Air for a mist maker enters through the rear wall of its plastic housing, and this cover carries the washable filter and must come off by hand without tools. It lies flush in a recess of 182.6 × 96.6 mm, 0.9 mm deep, with corners of 4 mm radius; from the recess's centre, four 10 mm magnets sit at (±83, ±30) and the 150 × 78 mm filter is centred 6 mm lower. A push-in knob for a 5 mm hole goes at (15, 40), the air passage beyond is 1,160 mm², and suction is at most 300 Pa. A frame 16 mm behind the wall means that the cover leaves sideways. Disinfectant mist settles on it; yearly need, 500.

Magnets are already in the recess, so the cover is steel: 0.9 mm sheet, laser cut and powder coated, with nothing to undo. It measures 182 × 96 mm, which leaves 0.3 mm all round. Being flat and thin, it leaves most of the 16 mm behind the wall to the filter and the knob, which need nearly all of it on the way out sideways.

The air passes through 18 upright slots, 3.5 mm wide and 7 mm apart, in three groups. The outer groups are 76 mm long and the middle one 50 mm. Together they open about 4,200 mm², 3.6 times the passage beyond, so the grille hardly throttles the blower. The width keeps fingers out, and all slots lie over the filter. This clings to self-adhesive hook tape on the plate's inner face, and pulls off for washing.

Suction pulls the plate into its seat with 300 Pa × 0.0175 m² = 5 N at most, so it helps the magnets. The knob's hole is above the slots. The cut edges are broken by 0.3 mm, since a hand takes hold here.

The part in CadQuery (millimetres):

```python
"""Filter grille.

The origin is the filter's centre on the recess's floor, 6 mm below the recess's centre; y is up and z points out of the wall.
"""

import cadquery as cq

T_GRILLE = 0.91
EDGE_BREAK = 0.3  # brushed onto the cut edges that a hand meets, on pieces too large or limp for the tumbler
GRILLE_Y = 52
GRILLE_SLOT = (76, 3.5)
GRILLE_PITCH = 7
GRILLE_SLOTS = 6
MIDDLE_SLOT_L = 50  # the group between the two outer ones is shorter
GRILLE = (182, 96)
GRILLE_UP = 6
GRILLE_R = 4
PULL_AT = (15, 46)
PULL_HOLE = 5
SIDES = (1, -1)  # right, left, seen from outside


def slots(x, y, length):
    return (
        cq.Workplane("XY")
        .center(x, y)
        .rarray(GRILLE_PITCH, 1, GRILLE_SLOTS, 1)
        .slot2D(length, GRILLE_SLOT[1], 90)
        .extrude(T_GRILLE)
    )


brushed = True

grille = (
    cq.Workplane("XY")
    .center(0, GRILLE_UP)
    .rect(*GRILLE)
    .extrude(T_GRILLE)
    .edges("|Z")
    .fillet(GRILLE_R)
)
for side in SIDES:
    grille = grille.cut(slots(side * GRILLE_Y, 0, GRILLE_SLOT[0]))
grille = grille.cut(slots(0, (MIDDLE_SLOT_L - GRILLE_SLOT[0]) / 2, MIDDLE_SLOT_L))
if brushed:
    grille = grille.faces("|Z").edges().chamfer(EDGE_BREAK)

# the pull's hole keeps its sharp edges
grille = grille.cut(
    cq.Workplane("XY").moveTo(*PULL_AT).circle(PULL_HOLE / 2).extrude(T_GRILLE)
)

result = grille
```
